In a mower's left flank, a shallow bay hides an accessory socket. This cover closes it flush. Datum: ground under the rear axle; y forward, z up, left is -x.

- Bay outline (y, z): (160, 143), (283, 143), (283, 261), (160, 277), with 4 mm corners. Its floor lies 2.6 mm under the outer surface.
- Outer surface: straight lines from x = -233 at z = 100 to a crease through (-220, 160, 255), (-227, 210, 247), (-228, 280, 235), then to (-169, 160, 283), (-173, 208, 277), (-174, 275, 268).
- Four rubber grommets, 5 mm bore, at (175, 170), (268, 170), (197, 222), (268, 222). Their faces lie 2.4 mm under the surface; they are 5.1 mm long.
- Removed by hand, without tools, seldom.
- Sun and rain; the socket has its own seal.
- 60,000 a year.

Four pegs pushed into the grommets hold the cover without tools or visible fasteners. They are 5.6 mm at the tip against a 5 mm bore, so the rubber grips them, and they reach right through. Each is cored with a 3.2 mm hole, so that it leaves no sink mark on the visible face.

The cover follows the flank and bends over the crease with it. A wall of 2.4 mm rests on the grommets and stays 0.2 mm off the bay's floor. Along the crease the inside is rounded by only 0.5 mm, which leaves 0.15 mm to the floor's sharp edge; a rounding of 1.5 mm would leave about 0.01 mm, and the cover might rock on it. The seam round it is 0.5 mm.

A slot of 112 x 5 mm near the lower edge gives fingernails an edge to pull on. The bay's floor lies 0.2 mm behind the wall, and no nail, about 0.5 mm thick, gets in there. So the back of the wall has a rebate along the slot's upper edge, 106 mm long, 1.2 mm deep and 3 mm high. It leaves a lip of 1.2 mm with 1.4 mm of room behind it, and draws the same way as the pegs.

ASA keeps its colour in the sun without paint. The mould draws sideways, along the pegs, and the outline leans 1° the same way. That direction serves flank and shoulder alike, so no slide is needed.

CAD program (CadQuery, mm):

```python
"""Bay cover."""

import math
import cadquery as cq

SIDES = (1, -1)
FILLET = 0.5  # inside the crease; a larger one comes too near the edge of the bay's floor
DRAFT = 1
SEAM = 0.5  # gap between two panels
HEIGHT, HULL_FOOT_Z, HULL_CAP_Z = 307, 100, 330
STATIONS = [
    ((0, 564), (0, 552, 178), (0, 490, 209)),
    ((52, 561), (50, 549, 179), (42, 488, 209)),
    ((99, 553), (95, 540, 182), (80, 482, 210)),
    ((137, 537), (130, 522, 185), (110, 470, 218)),
    ((168, 509), (159, 497, 189), (139, 455, 233)),
    ((195, 477), (188, 468, 195), (163, 437)),
    ((218, 442), (211, 436, 200), (170, 408)),
    ((229, 402), (223, 400, 208), (173, 378)),
    ((232, 350), (227, 350, 220), (174, 338)),
    ((233, 280), (228, 280, 235), (174, 275)),
    ((234, 210), (227, 210, 247), (173, 208)),
    ((233, 158), (220, 160, 255), (169, 160)),
    ((224, 100), (206, 105, 263), (161, 108)),
    ((204, 42), (187, 50, 269), (147, 55)),
    ((180, -20), (166, -12, 276), (130, 1)),
    ((153, -69), (141, -57, 283), (110, -40)),
    ((111, -95), (104, -83, 288), (82, -59)),
    ((54, -102), (52, -92, 290), (41, -65)),
    ((0, -104), (0, -94, 290), (0, -66)),
]
RIGHT_STATIONS = {
    6: ((218, 442), (211, 436, 202), (180, 413)),
    7: ((229, 402), (223, 400, 214), (195, 384)),
    8: ((232, 350), (227, 350, 230), (208, 343)),
    9: ((233, 280), (228, 280, 238), (201, 277)),
    10: ((234, 210), (227, 210, 247), (179, 208)),
}
SPINE = [(-110, 302), (-60, 305.5), (20, HEIGHT), (116, 301), (250, 286), (394, 264.5), (496, 246), (570, 231)]  # crown: y, z
CROWN_DROP, CROWN_AT, CROWN_POWER = 12, 163, 2.4  # the crown falls so much at this x
BAY, BAY_DEPTH = [(160, 143, 4), (283, 143, 4), (283, 261, 4), (160, 277, 4)], 2.6  # expansion bay in the left flank: y, z
BAY_SLOT = (112, 5, 2, 221.5, 150)  # finger slot in its cover
BAY_REBATE, BAY_LIP = (106, 5.5, 1, 221.5, 152.75), 1.2  # room for fingernails, from the slot to 3 above it; the lip left in front
BAY_PEGS, BAY_PEG_D, BAY_PEG_TIP = [(175, 170), (268, 170), (197, 222), (268, 222)], 5.6, -217


def slope(degrees):
    return math.tan(math.radians(degrees))


def oblong(w, h, r, x=0, y=0):
    return [(x - w / 2, y - h / 2, r), (x + w / 2, y - h / 2, r), (x + w / 2, y + h / 2, r), (x - w / 2, y + h / 2, r)]


def outline(corners, inset, x):
    """A convex counter-clockwise polygon of (y, z, radius) at that x, moved inward by inset."""
    points, arcs = [cq.Vector(c[0], c[1]) for c in corners], []
    for k, p in enumerate(points):
        a, b = (p - points[k - 1]).normalized(), (points[(k + 1) % len(points)] - p).normalized()
        turn = a.getAngle(b)
        left = cq.Vector(-a.y - b.y, a.x + b.x) * (1 / (1 + a.dot(b)))
        tip, r = p + left * inset, corners[k][2] - inset
        run = r * math.tan(turn / 2)
        arc = (tip - a * run, tip + left.normalized() * (r / math.cos(turn / 2) - r), tip + b * run)
        arcs.append([cq.Vector(x, q.x, q.y) for q in arc])
    edges = []
    for k, arc in enumerate(arcs):
        edges.append(cq.Edge.makeThreePointArc(*arc))
        edges.append(cq.Edge.makeLine(arc[2], arcs[(k + 1) % len(arcs)][0]))
    return cq.Wire.assembleEdges(edges)


def drafted(corners, x0, x1, inset=0):
    """A block on that outline at x0, which widens toward x1."""
    wires = [outline(corners, inset, x0), outline(corners, inset - abs(x1 - x0) * slope(DRAFT), x1)]
    return cq.Workplane(obj=cq.Solid.makeLoft(wires, True))


def pin(yz, x0, x1, d, draft):
    """A round pin of diameter d at x0, which narrows toward x1 < x0 (a negative draft widens)."""
    high = x0 - x1
    return cq.Solid.makeCone(d / 2, d / 2 - high * slope(draft), high, cq.Vector(x0, *yz), cq.Vector(-1, 0, 0))


def spine(y):
    """Height of the crown on the centre line: a cubic through the rows of SPINE."""
    k = min(max(sum(y >= row[0] for row in SPINE) - 1, 0), len(SPINE) - 2)

    def rate(i):
        (ya, za), (yb, zb) = SPINE[max(i - 1, 0)], SPINE[min(i + 1, len(SPINE) - 1)]
        return (zb - za) / (yb - ya)

    (y0, z0), (y1, z1) = SPINE[k], SPINE[k + 1]
    t, h = (y - y0) / (y1 - y0), y1 - y0
    return (1 + 2 * t) * (1 - t) ** 2 * z0 + t * (1 - t) ** 2 * h * rate(k) + t * t * (3 - 2 * t) * z1 + t * t * (t - 1) * h * rate(k + 1)


def crown(x, y):
    return spine(y) - CROWN_DROP * (abs(x) / CROWN_AT) ** CROWN_POWER


def stations(side):
    return [RIGHT_STATIONS.get(k, row) if side > 0 else row for k, row in enumerate(STATIONS)]


KNOTS = [0]
for a, b in zip(STATIONS, STATIONS[1:]):
    KNOTS.append(KNOTS[-1] + round(math.dist(a[1][:2], b[1][:2])))


def heading(points, k):
    """Direction of a half outline at its k-th point; it leaves and meets the centre line squarely."""
    if k == 0 or k == len(points) - 1:
        return cq.Vector(1 if k == 0 else -1, 0, 0)
    h0, h1 = KNOTS[k] - KNOTS[k - 1], KNOTS[k + 1] - KNOTS[k]
    return ((points[k] - points[k - 1]) * (h1 / h0) + (points[k + 1] - points[k]) * (h0 / h1)).normalized()


def moved_in(points, inset, z):
    ways = [heading(points, k) for k in range(len(points))]
    return [cq.Vector(p.x, p.y, z) + cq.Vector(t.y, -t.x).normalized() * inset for p, t in zip(points, ways)]


def ring(right, left):
    """A smooth closed line through two half outlines that run from the nose to the tail."""
    edges = []
    for side, half in zip(SIDES, (right, left)):
        ends = [(half[1] - half[0]).Length / (KNOTS[1] - KNOTS[0]), (half[-1] - half[-2]).Length / (KNOTS[-1] - KNOTS[-2])]
        ways = [cq.Vector(side * t.x, t.y, t.z) * e for t, e in zip((heading(half, 0), heading(half, len(half) - 1)), ends)]
        points = [cq.Vector(side * p.x, p.y, p.z) for p in half]
        edges.append(cq.Edge.makeSpline(points, tangents=ways, parameters=KNOTS, scale=False))
    return cq.Wire.assembleEdges(edges)


def hull(inset=0):
    """The body's flanks and shoulders as one solid, moved inward by inset."""
    halves = []
    for side in SIDES:
        foot = [cq.Vector(*row[0], HULL_FOOT_Z) for row in stations(side)]
        crease = [cq.Vector(*row[1]) for row in stations(side)]
        edge = [cq.Vector(*row[2]) if len(row[2]) == 3 else cq.Vector(*row[2], crown(*row[2]) - 0.3) for row in stations(side)]
        past = [e + (e - c).normalized() * 9 for c, e in zip(crease, edge)]
        knee, top = [], []
        for k, (f, c, p) in enumerate(zip(foot, crease, past)):
            low, high = (c - f).cross(heading(crease, k)).normalized(), (p - c).cross(heading(crease, k)).normalized()
            knee.append(c - (low + high) * (inset / (1 + low.dot(high))))
            top.append(p - (p - c).cross(heading(past, k)).normalized() * inset)
        halves.append((moved_in(foot, inset, HULL_FOOT_Z), knee, top, moved_in(top, 2, HULL_CAP_Z)))
    return cq.Workplane(obj=cq.Solid.makeLoft([ring(right, left) for right, left in zip(*halves)], True))


def hull_room(wall):
    """The room inside the hull, rounded behind the crease."""
    rings = hull(wall).edges().filter(lambda e: e.Length() > 400)  # two long edges at each level
    return rings.sort(lambda e: e.Center().z)[2:4].fillet(FILLET)


def flank_at(y, z, body):
    """The x at which the left flank of that body lies."""
    line = cq.Edge.makeLine(cq.Vector(-300, y, z), cq.Vector(0, y, z))
    return min(v.X for v in line.intersect(body.val()).Vertices())


room = hull_room(BAY_DEPTH - 0.2)
floor = hull(BAY_DEPTH)
for p in BAY_PEGS:
    room = room.cut(pin(p, BAY_PEG_TIP, -240, BAY_PEG_D, -0.5))
for p in BAY_PEGS:
    room = room.union(pin(p, BAY_PEG_TIP + 1, flank_at(*p, floor), BAY_PEG_D - 2.4, 0.5))

rebate = drafted(oblong(*BAY_REBATE), -232, -220).intersect(hull(BAY_LIP))

slot_w, slot_h, slot_r, slot_y, slot_z = BAY_SLOT
slot = (
    cq.Workplane("YZ", origin=(-240, slot_y, slot_z))
    .rect(slot_w, slot_h)
    .extrude(20)
    .edges("|X")
    .fillet(slot_r)
)

cover = (
    drafted(BAY, -170, -330, SEAM + 1)
    .intersect(hull())
    .cut(room)
    .cut(slot)
    .cut(rebate)
)

result = cover
```
